- Parts two coils of different phases that share one stator slot, and parts their heads where they leave it. The phases differ by up to 300 V.
- Datum: the stator's axis and the middle of its 170 long iron stack.
- Slot: along its middle plane, free depth runs from radius 44.57 (wedge) to 55.13 (back of the slot liner).
- Gap between the coils: 0.3.
- Coil heads: straight up to 3 beyond each end of the stack, then each turns away from its neighbour in an arc of about 12.7 radius.
- Slid in lengthwise after winding, before the wedge; then impregnated and baked.
- To 130 °C in service; once to 150 °C, while the epoxy that bonds the wound stack into the motor housing sets.
- 4800 a year, 12 in each motor.

A flat strip is enough, because the gap is a plane through the axis. PET film 0.25 thick fits the 0.3 gap and still slides. It is die-cut from sheet. PET film is good for 130 °C in long service and melts only near 250 °C, so the one cure at 150 °C does it no harm.

The strip is 10.46 wide in a depth of 10.56, so no wire can pass above or below it.

It is 190 long, 10 beyond the iron at each end. There the heads have been turning apart for 7 mm and stand 0.3 + 2 × (12.7 − √(12.7² − 7²)) = 4.5 mm from each other, so air parts them from there on.

The corners are rounded by 2, so that they do not catch on the enamelled wire when the strip is pushed in.

CAD program (OpenSCAD, mm):

```openscad
/*
Phase separator. It stands in the slot's middle, from the wedge to the back of the liner.

Drawn lying flat, not in its place in the stator: the origin is the middle of one face, x runs along the stator's axis and y outward along the slot's depth.
*/

$fn = 96;

STACK = 170;
SLOTS = 12;
TOOTH_TIP = 42.3;
YOKE = 53.5;
LINER = 0.25;
WEDGE = 0.5;  // closes the slot's mouth
SEPARATOR = 0.25;  // between the two phases in a slot
SEPARATOR_OUT = 10;  // it runs on between their heads

// Distance from the stator's axis to the slot's middle, on a face square to the tooth beside it.
function slot_middle(face) = face / cos(180 / SLOTS);

wide = slot_middle(YOKE - LINER) - slot_middle(TOOTH_TIP + LINER + WEDGE) - 0.1;

module rectangle_rounded(size, r) {
    offset(r = r)
        offset(delta = -r)
            square(size, center = true);
}

linear_extrude(height = SEPARATOR)
    rectangle_rounded([STACK + 2 * SEPARATOR_OUT, wide], 2);
```
